A servo motor's rear shell, its connector box at −x (left, seen from behind). Distances run back from the stator housing.

- Stator housing: 132 H7 bore, M6 threads at (−39, 63.5) and its quarter turns.
- Bearing 52 x 15 from 16.5 mm, then a 2.4 mm wave washer. Load 2.2 kN.
- Brake: 118 mm across, 62 mm bore, back face at 33.5 mm, M5 threads on a 107 mm circle at 45 degrees.
- Resolver: 44 mm register, 58 mm rim seated at 38.65 mm, three M4 clamp screws on a 68 mm circle.
- Cover: joint at 40.5 mm, M5 screws at (39, 63.5) and its quarter turns.
- Plug bracket: M4 screws at (−85, ±31), feet at 33.5 mm.
- Leads rising past the brake at x = −56, through a notch in it 24 mm wide and open outward from x = −50.5, must reach the box. Add an M4 earth point.

Room: 140 mm square, 120 mm from the axis at the box. The corners stay clear for the motor's four M10 mounting screws, on a 160 mm circle at 45 degrees, and their driver. IP65, 4,000 a year.

Box, bosses and partition in one piece call for a casting. I take A356 from a gravity die, treated to T6, because it carries a bearing.

- A hollow boss of 61.94 mm does two jobs: the brake centres on its outside, and the bearing sits inside, behind a 5 mm wall. The two share the same length of motor.
- Spigot, bearing seat and resolver register are turned in one chucking, so the resolver runs true to the bearing.
- The brake screws to a 5 mm partition. The box's floor lies 21 mm ahead of it, so the box breaks through into the brake's room outside a 100 mm circle. That window takes the leads.
- Two posts in the box carry the bracket, and a rib ties the earth boss to the resolver's.
- The M6 heads sit on ears 10.5 mm thick, with 14 mm grooves behind them for the driver.
- Walls are about 4 mm, with 1 to 3 degrees of draft.

CAD program (FreeCAD, mm):

```python
"""Rear housing. z runs to the rear from the motor's mounting face; the stator housing ends at z = 128.5, where the brief's distances start."""

import FreeCAD as App
import Part
from FreeCAD import Vector
from math import atan2, cos, degrees, hypot, pi, radians, sin, sqrt, tan

FRAME = 140  # across the flats
FLAT_W = 90  # width of each flat
ROUND_D = 141  # the round between the flats
FLAT_EDGE_R, FLAT_ROOT_R = 4, 6
Z_REAR = 128.5
Z_RIM = 169
BOX_REACH, BOX_KNEE, BOX_FACE_W, Z_BOX = 106, 80, 67, 137
BOX_KNEE_R, BOX_EDGE_R = 14, 4
SCREW_ALONG, SCREW_OUT = 39, 63.5  # the housing screws form one pinwheel, the cover screws its mirror image
RELIEF_W, RELIEF_LIP_R = 14, 3
Z_REAR_EAR = 139
STOCK = 1.2
DRAFT_OUT = 1
DRAFT_IN = 2
DRAFT_DEEP = 3
CAST_R = 1.5
WALL = 4
RIB = 4
REAR_REGISTER_D = 132
REGISTER_PLAY = 0.06
SPIGOT_L = 6.5
SPIGOT_GROOVE_DEPTH = 1.6
SPIGOT_GROOVE_W = 2.5
SPIGOT_LAND = 2
LEAD_IN = 0.5
CLAMP_NIP = 0.15  # a clamped ring stands so far proud of its boss
REAR_BEARING = (25, 52, 15)  # 6205
Z_REAR_BEARING = 145
BRAKE_ROOM_D, Z_PARTITION, Z_REAR_FLOOR = 124, 162, 167
ROOM_D, ROOM_R, NECK_W, WINDOW_D, Z_BOX_FLOOR = 127, 3.5, 56, 100, 141
WAVE = (43.5, 51.6, 0.6, 2.4)  # bore, outside, sheet, working height
Z_WAVE = Z_REAR_BEARING + REAR_BEARING[2]
RESOLVER_BOSS_D, SMALL_BOSS_D = 66, 10
EARTH_AT = (-34, 27)
POST_X, POST_Y, Z_POST = -85, 31, 162  # two posts in the box carry the plug bracket
BRAKE_D = 118
BRAKE_BORE = 62
BRAKE_PCD = 107
PILOT_PLAY = 0.06
RESOLVER_RIM_T = 2
RESOLVER_PILOT_D = 44
RESOLVER_RECESS_D = 59
Z_RESOLVER = Z_RIM + CLAMP_NIP - RESOLVER_RIM_T
CLAMP_PCD = 68
PITCH = {4: 0.7, 5: 0.8, 6: 1, 8: 1.25, 12: 1.25}
CLEARANCE = {4: 4.5, 5: 5.5, 6: 6.6}
COVER_TAP = (5, 13, 16)
SMALL_TAP = (4, 8.2, 10)
DRILL_POINT = 140


def polar(r, angle):
    return r * cos(radians(angle)), r * sin(radians(angle))


def circle_of(d, count, start=0):
    return [polar(d / 2, start + 360 * k / count) for k in range(count)]


def pinwheel(x, y):
    return [(x, y), (-y, x), (-x, -y), (y, -x)]


def slope(length, angle):
    return length * tan(radians(angle))


HOUSING_SCREWS = pinwheel(-SCREW_ALONG, SCREW_OUT)
COVER_SCREWS = pinwheel(SCREW_ALONG, SCREW_OUT)
BRAKE_SCREWS = circle_of(BRAKE_PCD, 4, 45)
CLAMP_SCREWS = circle_of(CLAMP_PCD, 3)
BRACKET_SCREWS = [(POST_X, side * POST_Y) for side in (1, -1)]
RIM_INSET = slope(Z_RIM - Z_REAR_EAR, DRAFT_OUT)  # what the rear housing's draft has taken off at its rim


def turned(*points):
    """A body of revolution through (radius, z) points."""
    section = [Vector(r, 0, z) for r, z in points]
    face = Part.Face(Part.makePolygon(section + section[:1]))
    return face.revolve(Vector(0, 0, 0), Vector(0, 0, 1), 360)


def near(a, b):
    return abs(a - b) < 1e-3


def outline_wire(rounds, inset, z):
    """The outline at height z, moved in by inset. It runs along (x, y, radius) rounds with its inside on the left;
    a negative radius is a hollow, 0 a sharp corner."""
    headings = []
    for (x0, y0, r0), (x1, y1, r1) in zip(rounds, rounds[1:] + rounds[:1]):
        gap = sqrt(max((x1 - x0) ** 2 + (y1 - y0) ** 2 - (r1 - r0) ** 2, 0))
        if near(gap, 0):  # the two rounds touch
            gap = 0
        headings.append(atan2(y1 - y0, x1 - x0) - atan2(r1 - r0, gap))
    paths = []
    for k, (x, y, r) in enumerate(rounds):
        a, b = headings[k - 1], headings[k]
        if r == 0:
            shift = inset / (1 + cos(b - a))
            paths.append([Vector(x - shift * (sin(a) + sin(b)), y + shift * (cos(a) + cos(b)), z)])
        else:
            turn = (b - a) % (2 * pi)
            if r < 0:
                turn -= 2 * pi
            paths.append([Vector(x + (r - inset) * sin(h), y - (r - inset) * cos(h), z) for h in (a, a + turn / 2, b)])
    edges = []
    for path, following in zip(paths, paths[1:] + paths[:1]):
        if len(path) == 3:
            edges.append(Part.Arc(*path).toShape())
        if not near(path[-1].distanceToPoint(following[0]), 0):
            edges.append(Part.LineSegment(path[-1], following[0]).toShape())
    return Part.Wire(edges)


def round_end(body, z, r):
    return body.makeFillet(r, [e for e in body.Edges if all(near(v.Z, z) for v in e.Vertexes)])


def drafted(rounds, z0, z1, angle, end_r=0):
    """The outline drawn from z0 to z1, narrowing by the draft angle; end_r rounds the far end."""
    inset = slope(abs(z1 - z0), angle)
    body = Part.makeLoft([outline_wire(rounds, 0, z0), outline_wire(rounds, inset, z1)], True, True)
    return round_end(body, z1, end_r) if end_r else body


def drafted_disc(d, z0, z1, angle, end_r=0):
    way = 1 if z1 > z0 else -1
    length = abs(z1 - z0)
    body = Part.makeCone(d / 2, d / 2 - slope(length, angle), length, Vector(0, 0, z0), Vector(0, 0, way))
    return round_end(body, z1, end_r) if end_r else body


def holes(places, d, z0, z1):
    return [Part.makeCylinder(d / 2, z1 - z0, Vector(x, y, z0)) for x, y in places]


def tapped(places, tap, z, way):
    """Blind tapped holes from z: the thread at its major diameter, then the tap drill and its point."""
    d, thread, drilled = tap
    core = round(d - PITCH[d], 1) / 2
    section = [(0, 0), (d / 2, 0), (d / 2, thread), (core, thread), (core, drilled), (0, drilled + slope(core, 90 - DRILL_POINT / 2))]
    hole = turned(*[(r, z + way * deep) for r, deep in section])
    return [hole.translated(Vector(x, y, 0)) for x, y in places]


def rounded(corners, radii):
    """The rounds in the corners of a counterclockwise polygon."""
    rounds = []
    for k, ((x, y), r) in enumerate(zip(corners, radii)):
        x0, y0 = corners[k - 1]
        x1, y1 = corners[(k + 1) % len(corners)]
        a, b = atan2(y - y0, x - x0), atan2(y1 - y, x1 - x)
        shift = r / (1 + cos(b - a))
        rounds.append((x - shift * (sin(a) + sin(b)), y + shift * (cos(a) + cos(b)), r))
    return rounds


def spun(rounds, angle):
    c, s = cos(radians(angle)), sin(radians(angle))
    return [(x * c - y * s, x * s + y * c, r) for x, y, r in rounds]


def flat(d, width, out, root_r, edge_r):
    """The rounds along the flat on +x, which stands out of a round of diameter d."""
    root = sqrt((d / 2 + root_r) ** 2 - (width / 2 + root_r) ** 2)
    x, y = out - edge_r, width / 2 - edge_r
    return [(0, 0, d / 2), (root, -width / 2 - root_r, -root_r), (x, -y, edge_r), (x, y, edge_r), (root, width / 2 + root_r, -root_r)]


def spigot_groove(d, z, way):
    """Root diameter of the O-ring groove on the spigot that starts at z, and its two flanks."""
    first = z + way * SPIGOT_LAND
    return d - 2 * SPIGOT_GROOVE_DEPTH, first, first + way * SPIGOT_GROOVE_W


def spigot(d, z, way):
    """(radius, z) along a spigot, from its root to its end."""
    r, end = (d - REGISTER_PLAY) / 2, z + way * SPIGOT_L
    root, first, second = spigot_groove(d, z, way)
    return [(r, z), (r, first), (root / 2, first), (root / 2, second), (r, second), (r, end - way * LEAD_IN), (r - LEAD_IN, end)]


def frame_flat():
    return flat(ROUND_D, FLAT_W, FRAME / 2, FLAT_ROOT_R, FLAT_EDGE_R)


def frame_outline():
    """Four flats on a round, with the corners left clear for the mounting screws."""
    side = frame_flat()
    return side + spun(side, 90) + spun(side, 180) + spun(side, 270)


def box_corners():
    side = [(-SCREW_OUT, FLAT_W / 2), (-BOX_KNEE, FLAT_W / 2), (-BOX_REACH, BOX_FACE_W / 2)]
    return side + [(x, -y) for x, y in reversed(side)]


def box_outline():
    inner_r = 2  # these two corners lie within the frame
    return rounded(box_corners(), [inner_r, BOX_KNEE_R, BOX_EDGE_R, BOX_EDGE_R, BOX_KNEE_R, inner_r])


def rear_outline():
    """The frame and box with a groove for the driver behind each housing screw."""
    groove, lip = RELIEF_W / 2, RELIEF_LIP_R
    between, root, edge, _, last = frame_flat()
    x = SCREW_OUT - groove - lip
    y = last[1] - sqrt((FLAT_ROOT_R + lip) ** 2 - (last[0] - x) ** 2)
    relief = [(SCREW_OUT, SCREW_ALONG, -groove), (x, y, lip), last]
    side = [between, root, edge, (FRAME / 2 - lip, SCREW_ALONG - groove - lip, lip)] + relief
    box_side = spun([between, root], 180) + box_outline()[1:5]
    box_side += [(-SCREW_OUT - groove - lip, -FLAT_W / 2 + lip, lip), (-SCREW_OUT - groove, -SCREW_ALONG + groove, 0)]
    box_side += spun(relief, 180)
    return side + spun(side, 90) + box_side + spun(side, 270)


def box_room():
    """The room in the box at the rim, with its neck between the two screws"""
    inset = WALL + RIM_INSET
    knee, end = [(x, y) for x, y, r in rounded(box_corners(), [inset] * 6)[1:3]]
    x = -(SCREW_OUT + RELIEF_W / 2 + WALL)
    side = [(0, NECK_W / 2), (x, NECK_W / 2), (x, knee[1]), knee, end]
    radii = [0, -ROOM_R, ROOM_R, ROOM_R, ROOM_R]
    return rounded(side + [(x, -y) for x, y in reversed(side)], radii + radii[::-1])[1:-1]


def room_outline():
    """The room behind the brake, at the rim: it follows the flats and runs on into the box"""
    across = FRAME - 2 * (WALL + RIM_INSET)
    side = flat(ROOM_D, NECK_W, across / 2, ROOM_R, ROOM_R)
    box_side = spun(side[:2], 180) + box_room() + spun(side[-1:], 180)
    return side + spun(side, 90) + box_side + spun(side, 270)


def resolver_outline():
    """The resolver's boss with the small bosses around it, clockwise as the room lies outside"""
    boss_r, small_r, r = RESOLVER_BOSS_D / 2, SMALL_BOSS_D / 2, 1.2 * CAST_R
    boss = (0, 0, -boss_r)
    out = CLAMP_PCD / 2
    x = ((boss_r + r) ** 2 + out**2 - (small_r + r) ** 2) / (2 * out)
    y = sqrt((boss_r + r) ** 2 - x**2)
    clamp = [(x, y, r), (out, 0, -small_r), (x, -y, r), boss]
    # a rib ties the earth's boss to the resolver's
    out, y = hypot(*EARTH_AT), RIB / 2 + r
    x0, x1 = sqrt((boss_r + r) ** 2 - y**2), out - sqrt((small_r + r) ** 2 - y**2)
    earth = [(x0, y, r), (x1, y, r), (out, 0, -small_r), (x1, -y, r), (x0, -y, r), boss]
    return spun(clamp, 240) + spun(earth, degrees(atan2(EARTH_AT[1], EARTH_AT[0]))) + spun(clamp, 120) + clamp


def rear_core():
    """The room that opens to the rear: a floor behind the brake, and the deep box with its window for the leads"""
    top = Z_RIM + STOCK
    room = drafted(room_outline(), top, Z_REAR_FLOOR, DRAFT_IN)
    room = room.cut(drafted(resolver_outline(), top, Z_REAR_FLOOR, DRAFT_IN))
    room = round_end(room, Z_REAR_FLOOR, 1)
    y = NECK_W / 2 - ROOM_R
    x = -sqrt((WINDOW_D / 2 + ROOM_R) ** 2 - y**2)
    window = [(x, -y, ROOM_R), (0, 0, -WINDOW_D / 2), (x, y, ROOM_R)]
    box = drafted(box_room() + window, top, Z_BOX_FLOOR, DRAFT_DEEP, CAST_R)
    for side in (1, -1):
        post = [(POST_X, side * POST_Y, SMALL_BOSS_D / 2), (POST_X, side * (POST_Y + SMALL_BOSS_D), SMALL_BOSS_D / 2)]
        box = box.cut(drafted(post, Z_POST, Z_BOX_FLOOR, -DRAFT_IN))
    return room, box


def rear_casting():
    """The casting, still without the room that opens to the rear"""
    top, end, seat = Z_RIM + STOCK, Z_REAR - SPIGOT_L - STOCK, Z_PARTITION - STOCK
    casting = drafted(rear_outline(), Z_REAR_EAR, top, DRAFT_OUT)
    casting = casting.fuse(drafted(frame_outline(), Z_REAR_EAR, Z_REAR - STOCK, 1.5 * DRAFT_OUT))
    casting = casting.fuse(drafted(box_outline(), Z_REAR_EAR, Z_BOX, 1.5 * DRAFT_OUT, CAST_R))
    casting = casting.fuse(drafted_disc(REAR_REGISTER_D + 3 * STOCK, Z_REAR - STOCK, end, DRAFT_IN)).removeSplitter()
    casting = casting.cut(drafted_disc(BRAKE_ROOM_D, end, seat, DRAFT_IN, CAST_R))
    casting = casting.fuse(drafted_disc(BRAKE_BORE + 3 * STOCK, seat, Z_REAR_BEARING - 1 - STOCK, DRAFT_IN)).removeSplitter()
    casting = casting.cut(drafted_disc(REAR_BEARING[1] - 1.5 * STOCK, Z_REAR_BEARING - 1 - STOCK, Z_WAVE + WAVE[3] - STOCK, DRAFT_IN))
    return casting.cut(drafted_disc(RESOLVER_PILOT_D - 1.5 * STOCK, Z_WAVE + WAVE[3] - STOCK, top, DRAFT_IN))


seat, boss, nose = REAR_BEARING[1] / 2, (BRAKE_BORE - PILOT_PLAY) / 2, Z_REAR_BEARING - 1
land, register, recess = BRAKE_D / 2 + 1, RESOLVER_PILOT_D / 2, RESOLVER_RECESS_D / 2
housing = rear_casting().common(
    turned((register, Z_RESOLVER - LEAD_IN), (register + LEAD_IN, Z_RESOLVER), (recess, Z_RESOLVER), (recess, Z_RIM), (FRAME, Z_RIM), (FRAME, Z_REAR),
           *spigot(REAR_REGISTER_D, Z_REAR, -1), (land, Z_REAR - SPIGOT_L), (land, Z_PARTITION),
           (boss, Z_PARTITION), (boss, nose + LEAD_IN), (boss - LEAD_IN, nose), (seat + LEAD_IN, nose), (seat, nose + LEAD_IN),
           (seat, Z_WAVE + WAVE[3]), (register, Z_WAVE + WAVE[3])))
for hollow in rear_core():
    housing = housing.cut(hollow)
housing = housing.cut(holes(HOUSING_SCREWS, CLEARANCE[6], Z_REAR, Z_REAR_EAR))
housing = housing.cut(holes(BRAKE_SCREWS, CLEARANCE[5], Z_PARTITION, Z_REAR_FLOOR))
housing = housing.cut(tapped(COVER_SCREWS, COVER_TAP, Z_RIM, -1))
housing = housing.cut(holes([*CLAMP_SCREWS, EARTH_AT], SMALL_TAP[0], Z_PARTITION, Z_RIM))  # tapped through
housing = housing.cut(tapped(BRACKET_SCREWS, SMALL_TAP, Z_POST, -1))

result = housing.removeSplitter()
Part.show(result)
```
